- Leads the liquid that comes back from a laboratory chiller's glassware into its tank. 2,000 a year.
- Datum: the tank's axis at the underside of its floor.
- Tank: 304 stainless, 170 mm inside, 1 mm wall. The inlet is a 13.2 mm hole in the side wall, centred 61 mm up. No seal is wanted there.
- A cooling coil of 65 mm outer radius stands inside the tank at that height.
- Return hose: silicone, 11 mm bore, upright, 118.3 mm from the axis in the hole's radial plane. Its lower end is 98 mm up, and 18 mm of it should be gripped.
- The same hose goes up on to a fixed tail whose lower end is 126 mm up.
- Water with up to half glycol, -15 to 25 °C, at least 4 L/min, 0.2 bar at most.

The hose hangs upright and the hole faces sideways, so this is a tube with one right-angle bend. It is 304 like the tank and is welded into the wall, which leaves no seal to leak.

The tube is 13 × 1.5 mm. Its 10 mm bore passes 4 L/min at 67 cm³/s / 0.785 cm² = 0.85 m/s.

From its inner end it runs 44 mm outward and then 55 mm up, round a 24 mm radius. The inner end stands 11 mm inside the wall and still clears the coil by 9 mm. The top stops 10 mm short of the fixed tail.

After bending, the upper 18 mm is turned to 12 mm, leaving two barbs at the tube's full 13 mm. They stretch the 11 mm hose, and the wall between them is still 1 mm. Some 13 mm of plain straight tube separates this tail from the bend, so the barbs are cut on round tube.

The part in FreeCAD (millimetres):

```python
"""Elbow. Its origin is the middle of its inner end, 74 out from the tank's axis and 61 above the underside of the tank's floor; z is up."""

from math import atan2, degrees, hypot

import FreeCAD as App
import Part
from FreeCAD import Vector

NOZZLE_X = -104
NOZZLE_Y = 46
TANK_X = 5
TANK_R = 85
SPIGOT_TUBE, SPIGOT_D, HOSE_LAP = (13, 1.5), 12, 18  # the tube is turned down between its barbs
ELBOW_Z = 415
ELBOW_TOP = 470
ELBOW_R = 24
ELBOW_ANGLE = degrees(atan2(NOZZLE_Y, NOZZLE_X - TANK_X))
REACH = hypot(NOZZLE_X - TANK_X, NOZZLE_Y) - (TANK_R - 11)
RISE = ELBOW_TOP - ELBOW_Z
X, Y, Z = Vector(1, 0, 0), Vector(0, 1, 0), Vector(0, 0, 1)


def turned(*profile):
    """A round body from its (radius, z) profile."""
    points = [Vector(r, 0, z) for r, z in profile]
    return Part.Face(Part.makePolygon(points + points[:1])).revolve(Vector(), Z, 360)


def barbed(d, tip):
    """The profile of a hose tail that points down, from its tip upward: two barbs 0.5 high."""
    return [(d / 2 + r, tip + z) for r, z in ((-0.3, 0), (0.5, 5), (0.5, 5.5), (0, 5.5), (0, 6.5), (0.5, 10), (0.5, 10.5), (0, 10.5))]


def disc(radius):
    """A round face across the x axis, at the origin."""
    return Part.Face(Part.Wire(Part.makeCircle(radius, Vector(), X)))


# The elbow runs along x and then up, before it is turned to its heading
d, wall = SPIGOT_TUBE
outer, bore = d / 2, d / 2 - wall
straight = REACH - ELBOW_R
ring = disc(outer).cut(disc(bore)).Faces[0]

leg = ring.extrude(X * straight)
bend = ring.translated(X * straight).revolve(Vector(straight, 0, ELBOW_R), -Y, 90)

# The upright end, with two barbs at its tip
spigot = turned(
    *[(r, RISE - z) for r, z in barbed(SPIGOT_D, 0)],
    (SPIGOT_D / 2, RISE - HOSE_LAP),
    (outer, RISE - HOSE_LAP),
    (outer, ELBOW_R),
    (bore, ELBOW_R),
    (bore, RISE),
).translated(X * REACH)

elbow = leg.multiFuse([bend, spigot]).removeSplitter()

result = elbow.rotated(Vector(), Z, ELBOW_ANGLE)
Part.show(result)
```
